To release a plug-in supply, a thumb pushes the end of a spring strip sideways, to the left, with up to 10 N; this part is what the thumb touches. The strip is 0.6 mm thick and stands upright, 3.2 to 17.8 mm above the module's underside; it runs straight forward from 8.5 to 28.4 mm in front of the face, and has two 2 mm holes, 8 mm apart, at 10.5 mm height, centred 19.1 mm from the face. A mains plug may stand 2.4 mm to the left of the strip's middle and must block the push, yet not be touched at rest. The part may reach 35 mm from the face and must stay above the underside and within 7 mm to the right. It works indoors, and flammability class V-0 applies; yearly need, 60,000.

PC-ABS V0 is moulded straight over the strip, so there is nothing to fit or to work loose. The plastic runs through the two holes and ties both faces together; the strip cannot pull out.

The tab is 3 mm thick, which covers the strip by 1.2 mm on each side and leaves 0.9 mm to the nearest plug. When a cord is in, the flat left face soon meets the plug and the stroke ends.

At 21 × 17.6 mm it suits a thumb, and it ends 29.6 mm from the face. Three curved ribs, 0.3 mm high, stand on the right side only, where the thumb presses, and let it feel the tab without looking. The mould parts at the middle of the strip; both halves have 1 degree of draft, and the edges are rounded by 0.7 mm.

CAD program (CadQuery, mm):

```python
"""Thumb tab, moulded over the end of the spring strip (the leaf).

x = 0 lies 6 mm to the right of the middle of the strip's end, and +x points right;
y = 0 is the module's face, and -y points forward; z = 0 is the module's underside.
"""

from math import asin, degrees, radians, tan

import cadquery as cq

LEAF_T = 0.6
CRANK_Y, CRANK, CRANK_Z = -5.8, 6, (3.2, 17.8)
TAB_T, TAB_L, TAB_H, TAB_Y, TAB_Z = 3, 21, 17.6, -8.6, 10.5
RIDGE_W, RIDGE_H, RIDGE_TAPER = 1.2, 0.3, 20
RIDGE_RISE, RIDGE_HALF = 2.4, 5.5  # bow and half height of a ridge's middle line


def make_latch_leaf():
    """The end of the leaf that lies in the tab."""
    tip = TAB_Y - TAB_L + 1.2
    middle_y = TAB_Y - TAB_L / 2
    return (
        cq.Workplane("YZ", origin=(-CRANK - LEAF_T / 2, 0, 0))
        .moveTo((tip + CRANK_Y) / 2, sum(CRANK_Z) / 2)
        .rect(CRANK_Y - tip, CRANK_Z[1] - CRANK_Z[0])
        .pushPoints([(middle_y - 4, TAB_Z), (middle_y + 4, TAB_Z)])
        .circle(1)  # keys for the thumb tab
        .extrude(LEAF_T)
    )


def make_ridge(y, z):
    """Curved grip ridge on the face of the tab, bowed towards -y."""
    radius = (RIDGE_HALF**2 + RIDGE_RISE**2) / (2 * RIDGE_RISE)
    half_angle = degrees(asin(RIDGE_HALF / radius))
    foot = RIDGE_W / 2
    crest = foot - RIDGE_H * tan(radians(RIDGE_TAPER))
    bow = (
        cq.Workplane("XY")
        .polyline([(0, -radius - foot), (0, -radius + foot), (RIDGE_H, -radius + crest), (RIDGE_H, -radius - crest)])
        .close()
        .revolve(2 * half_angle, (0, 0, 0), (1, 0, 0))
        .rotate((0, 0, 0), (1, 0, 0), -half_angle)
    )
    # Each end is half a cone
    end = (
        cq.Workplane("XY")
        .polyline([(0, -radius), (0, -radius - foot), (RIDGE_H, -radius - crest), (RIDGE_H, -radius)])
        .close()
        .revolve(180, (0, -radius, 0), (1, -radius, 0))
        .rotate((0, 0, 0), (1, 0, 0), half_angle)
    )
    return (
        bow.union(end)
        .union(end.mirror("XY"))
        .translate((-CRANK + TAB_T / 2, y - RIDGE_RISE / 2 + radius, z))
    )


outline = cq.Sketch().rect(TAB_L, TAB_H).vertices().fillet(1.5)
tab = (
    cq.Workplane("YZ", origin=(-CRANK, TAB_Y - TAB_L / 2, TAB_Z))
    .placeSketch(outline)
    .extrude(TAB_T / 2, taper=1)
    .faces(">X")
    .edges()
    .fillet(0.7)
    .mirror("YZ", (-CRANK, 0, 0), union=True)
)
for step in (-4.5, 0, 4.5):
    tab = tab.union(make_ridge(TAB_Y - TAB_L / 2 - 0.5 + step, TAB_Z - 0.8))

result = tab.cut(make_latch_leaf())
```
